- Job: close the rear face of an iron gear case, hold two ball bearings in their seats, and seal the input shaft.
- Datum: the output shaft's axis on that face; y runs toward the input shaft, z up.
- Bearing 6205 (outside 52 mm) sits at y 0, bearing 6206 (outside 62 mm) at y 70. Both outer rings are flush with the face; the inner rings turn.
- The input shaft, Ø30, comes out at y 70 and turns at 1,500 rpm. Its seal, 30 × 42 × 7 mm, must be changeable from outside.
- The case is split at z 0. It has M6 threads at y −33, 37 and 107, z ±38.
- An oil level glass, 31 mm across its corners, sits at y −63, z −22. In front of the face 55 mm are free.
- Spur gears, so hardly any axial force; splashed oil without pressure, which stands in the case up to z −22.
- Yearly need: 40.

Only 13 mm of case lie between the two bearings, so one plate covers both. It is milled from S235, 160 × 94 mm; with so little axial force, plain steel is enough.

Its 12 mm of thickness add up from what it holds. On the inside are recesses 2 mm deep, Ø52 over the larger bearing and Ø44 over the smaller. The plate then presses on the outer rings only, on rims 5 and 4 mm wide, and clears everything that turns. Next comes a 3 mm lip with a Ø32 hole, 1 mm clear of the shaft all round. The outer 7 mm are the seal's seat, bored to Ø42. It opens outward, so a worn seal comes out while the cover stays on.

Three M6 screws hold the plate to each half of the case, so it is drawn down on both sides of the split. It lies on a thin film of jointing compound, because oil stands 4 mm deep in the larger recess; a gasket would hold the plate off the outer rings. Its edge stays 4 mm from the level glass.

The model, in CadQuery:

```python
"""Bearing cover.

The output shaft's axis is at x = 9: x is the brief's y plus 9, and y is the brief's z.
The case's face is z = 0, and the plate lies outside it, at negative z.
"""

import cadquery as cq

CLEAR = {3: 3.4, 4: 4.5, 5: 5.5, 6: 6.6, 8: 9, 10: 11, 12: 13.5}  # ISO 273, medium

SCREW_CENTRES = 18
REDUCTION = (2, 20, 50)
LONG_Y = SCREW_CENTRES / 2
INPUT_Y = LONG_Y + REDUCTION[0] * (REDUCTION[1] + REDUCTION[2]) / 2
COVER_T, COVER_Y = 12, (-34, 126)
COVER_MIDDLE = sum(COVER_Y) / 2


def make_bearing_cover():
    return (
        cq.Workplane("XY", origin=(COVER_MIDDLE, 0, 0))
        .rect(COVER_Y[1] - COVER_Y[0], 94)
        .extrude(-COVER_T)
        .edges("|Z")
        .fillet(10)
        # input bearing: stepped bore, open to both faces
        .faces(">Z")
        .workplane(origin=(INPUT_Y, 0, 0))
        .cboreHole(32, 52, 2)
        .faces("<Z")
        .workplane(origin=(INPUT_Y, 0, -COVER_T))
        .circle(42 / 2)
        .cutBlind(-7)
        # shallow recess over the smaller bearing, on the output shaft's axis
        .faces(">Z")
        .workplane(origin=(LONG_Y, 0, 0))
        .circle(44 / 2)
        .cutBlind(-2)
        # cover screws
        .faces(">Z")
        .workplane(origin=(COVER_MIDDLE, 0, 0))
        .rarray(70, 2 * 38, 3, 2)
        .hole(CLEAR[6])
    )


result = make_bearing_cover()
```
